The upper half of a toy car's twin gearbox; a lower half closes it on the plane of the axles (z = 0, up positive). x is from the car's middle, mirrored left and right; y is forward from the output axis.

Each side holds:
- a motor at y 35.2, x 4 to 31: 24.2 across, 18.3 over top and bottom flats, 8 mm front boss
- 2 mm gear pins at y 25.2 (x 31.1 to 43.1) and y 12.6 (x 19.1 to 43.1)
- an 8 mm bush at y 0, x 28.7 to 32.7
- the output gear's 7 mm journal at y 0, x 18 to 21.7

The largest gears are 18.8 across. The gears lie at x 21 to 28.5 and x 33.7 to 41.5; between these, a 9 mm barrel at y 12.6 joins the two ends of the second gear. The gearbox hangs from hull bosses at z 12, x ±24, y 54.5 and x ±10, y 8.5, with 2.1 mm pilots. Peak output is 0.105 N m on a 9 mm pitch radius. Motors run up to 77 K above ambient. Greased, dry, 100,000 a year.

Tooth force at the output is 0.105 N m / 9 mm = 11.7 N, or 12.4 N along the line of action, and it pries the halves apart. On a 35 °C day the motor cans may reach 35 + 77 = 112 °C. ABS would creep there, so I use PA6 with 30% glass.

Because the case splits on the axles, every seat lies half in each part and draws straight out of an injection mould, and motors and gears are simply laid in. Three bulkheads a side, 2.6 to 3.2 mm thick, carry the seats. The motor's flats stop it from turning.

Roof and front wall are 1.6 mm. A rib 4 mm high along the roof's rear edge stiffens the case beside the bushes. Six screw bosses close it: two behind the motors, two on the front wall, and two on the end walls beside the output axis, where the prying acts. Two small pegs align the halves.

Windows over the motors let heat out. Four feet take the hull screws.

CAD program (FreeCAD, mm):

```python
"""Gearbox frame, drawn upside down: its roof is at z = -12 here, which is z = 12 in the car."""

import math
import FreeCAD as App
import Part
from FreeCAD import Vector

DRAFT, PIN_DRAFT = 0.7, 0.55
CLEAR_D = 2.9
HEAD_HOLE_D = 5.4
BOSS_D = 5.4
SEAT_T = 1.6  # plastic under a screw head
FINE, COARSE = 0.5, 0.6  # modules
MOTOR_TEETH, PINION_TEETH, WHEEL_TEETH = 10, 12, 30
SECOND_Y = COARSE * (PINION_TEETH + WHEEL_TEETH) / 2
FIRST_Y = 2 * SECOND_Y
MOTOR_Y = FIRST_Y + FINE * (MOTOR_TEETH + WHEEL_TEETH) / 2
MOTOR_X = 31
MOTOR_D = 24.2
MOTOR_FLATS = 18.3
MOTOR_L = 27
MOTOR_BOSS_D = 8
MOTOR_SHAFT_D = 2
MOTOR_SHAFT_L = 10
PIN_D = 2
PIN_END_X = 43.1
SECOND_PIN_L = 24
JOURNAL_D = 7
BULKHEADS = [(17.8, 20.8), (30.3, 33.5), (41.7, 44.3)]
CASE_H, CASE_WALL, CASE_Y = 12, 1.6, (2.5, 49.6)
CASE_SCREWS = (10, 17)
CASE_FEET = (24, 54.5)
CASE_EAR_H = 8
CASE_CORNER = (BULKHEADS[2][1] + 1.5, 6)  # a screw on each end wall keeps the seats of the inner bush and the gear pins shut
CASE_RIB_H = 4  # along the rear edge of both roofs; it carries the inner bushes' load out to the screws
CASE_PILOT_D = 2.2  # for tapping screws in glass-filled nylon
CASE_VENTS, CASE_VENT_W = [(11.5, 16.5), (22, 29)], 12  # windows over the motors
BUSH_BORE = 4
BUSH_D = 8
BUSH_L = 4
INNER_BUSH_X = 28.7


def slope(degrees):
    return math.tan(math.radians(degrees))


def peg(x, y, d, z0, z1, draft=DRAFT, seam=0):
    """A boss or core pin, d across at z0, that narrows toward z1. Its seam faces that angle."""
    h = abs(z1 - z0)
    r0, r1 = d / 2, d / 2 - h * slope(draft)
    low, high = (r0, r1) if z1 > z0 else (r1, r0)
    cone = Part.makeCone(low, high, h, Vector(x, y, min(z0, z1)))
    return cone.rotated(Vector(x, y, 0), Vector(0, 0, 1), seam)


def rod(d, y, x0, x1):
    """A round along x, d across, at the height of the axles."""
    upright = Part.makeCylinder(d / 2, x1 - x0)
    return upright.rotated(Vector(0, 0, 0), Vector(0, 1, 0), 90).translated(Vector(x0, y, 0))


def block(xs, ys, z0, z1, draft=DRAFT):
    """A block of that plan at z0, which narrows toward z1."""
    (x0, x1), (y0, y1) = xs, ys
    less = abs(z1 - z0) * slope(draft)
    low, high = (0, less) if z1 > z0 else (less, 0)
    # a wedge tapers along y, so it is drawn lying down and then stood up
    wedge = Part.makeWedge(
        x0 + low, min(z0, z1), low - y1, high - y1, x0 + high,
        x1 - low, max(z0, z1), -y0 - low, -y0 - high, x1 - high,
    )
    return wedge.rotated(Vector(0, 0, 0), Vector(1, 0, 0), 90)


def mirrored(shape, normal):
    """The mirror image across the plane through the origin with that normal."""
    # mirror() applies a shape's own placement twice; a new compound has none
    return Part.Compound([shape]).mirror(Vector(0, 0, 0), normal)


def pair(*shapes):
    """Each shape and its mirror image across the hull's middle."""
    return [copy for shape in shapes for copy in (shape, mirrored(shape, Vector(1, 0, 0)))]


def case_feet():
    """(x, y, z) where the feet on one side of the gearbox meet the upper hull's bosses."""
    return [(*CASE_FEET, -CASE_H), (CASE_SCREWS[0], CASE_SCREWS[1] - 8.5, -CASE_H)]


def motor_can(x0, x1):
    return rod(MOTOR_D, MOTOR_Y, x0, x1).common(Part.makeBox(100, 100, MOTOR_FLATS, Vector(0, 0, -MOTOR_FLATS / 2)))


def case_flank():
    """The side profile of the bulkheads, which reach aft past the roof."""
    corners = [(-6, -1), (-5.8, 3.4), (-3.4, 6), (CASE_Y[0] + 1, CASE_H), (CASE_Y[1], CASE_H), (CASE_Y[1], -1)]
    wire = Part.makePolygon([Vector(-50, y, z) for y, z in corners + corners[:1]])
    return Part.Face(wire).extrude(Vector(100, 0, 0))


def case_half():
    """Half the gearbox, from the plane of its axles upward: a roof, a front wall, and bulkheads with half of each seat."""
    roof, (aft, fore) = CASE_H - CASE_WALL, CASE_Y
    inner, middle, outer = BULKHEADS
    case = block((-outer[1], outer[1]), (aft, fore), 0, CASE_H)
    case = case.fuse(block((-outer[1], outer[1]), (aft, aft + CASE_WALL), 0, CASE_H + CASE_RIB_H)).removeSplitter()
    case = case.cut(block((-outer[0], outer[0]), (-10, fore - CASE_WALL), 0, roof))
    walls = []
    for xs in (inner, middle):
        walls += pair(block(xs, (-7, fore - 1), 0, roof + 0.5, -0.5).common(case_flank()))
    walls += pair(
        block((8.4, 9.8), (CASE_SCREWS[1] + 1.8, fore - 1), 0, roof + 0.5, -0.5),
        block((MOTOR_X - MOTOR_L - 1.5, MOTOR_X - MOTOR_L - 0.1), (MOTOR_Y - 4, MOTOR_Y + 4), 4.6, roof + 0.5, -0.5),
    )
    case = case.fuse(walls).removeSplitter()
    seats = [
        motor_can(5, MOTOR_X + 1).common(block((0, MOTOR_X + 0.1), (0, 80), -1, CASE_H, PIN_DRAFT)),
        rod(MOTOR_BOSS_D + 0.1, MOTOR_Y, MOTOR_X - 1, middle[1] + 1),
        rod(MOTOR_SHAFT_D + 1, MOTOR_Y, 40, MOTOR_X + MOTOR_SHAFT_L + 1),
        rod(PIN_D, FIRST_Y, MOTOR_X - 1, PIN_END_X + 0.1),
        rod(PIN_D, SECOND_Y, PIN_END_X - SECOND_PIN_L - 0.1, PIN_END_X + 0.1),
        rod(10, SECOND_Y, middle[0] - 1, middle[1] + 1),
        rod(JOURNAL_D + 0.4, 0, inner[0] - 1, inner[1] + 1),
        rod(BUSH_D, 0, middle[0] - 1, INNER_BUSH_X + BUSH_L),
        rod(BUSH_BORE + 1.4, 0, middle[0], middle[1] + 1),
    ]
    vents = [block(xs, (MOTOR_Y - CASE_VENT_W / 2, MOTOR_Y + CASE_VENT_W / 2), CASE_H, roof - 0.2) for xs in CASE_VENTS]
    for cut in seats + vents:
        case = case.cut(pair(cut))
    return case.removeSplitter()


def case_screws():
    """(x, y) of the screws on one side."""
    return [CASE_SCREWS, (CASE_FEET[0] + 9, CASE_Y[1] + 2.6), CASE_CORNER]


frame = mirrored(case_half(), Vector(0, 0, 1))

# each boss has its seam buried in the wall that it joins
bosses = [
    peg(x, y, BOSS_D + 0.4, 0, -CASE_H + 0.5 if y < CASE_Y[1] else -CASE_EAR_H, -DRAFT if (x, y) == CASE_SCREWS else DRAFT, seam)
    for (x, y), seam in zip(case_screws(), (108, -90, 180))
]
frame = frame.fuse(pair(*bosses)).removeSplitter()

x, y, z = case_feet()[0]
frame = frame.fuse(pair(peg(x, y, HEAD_HOLE_D + 3, 0, z), block((x - 2, x + 2), (CASE_Y[1] - 1, y), 0, z + 0.5))).removeSplitter()
frame = frame.cut(pair(peg(x, y, HEAD_HOLE_D, z + SEAT_T, 0, -DRAFT)))
frame = frame.cut(pair(*(peg(x, y, CASE_PILOT_D, 0, -CASE_H + 2 if y < CASE_Y[1] else -CASE_EAR_H - 1, PIN_DRAFT) for x, y in case_screws())))
frame = frame.cut(pair(*(peg(x, y, CLEAR_D, z - 1, z + 2, -0.3) for x, y, z in case_feet())))
frame = frame.fuse(pair(peg(sum(BULKHEADS[2]) / 2, MOTOR_Y + 7, 1.4, 0, 1.6, 3)))

result = frame.removeSplitter()
Part.show(result)
```
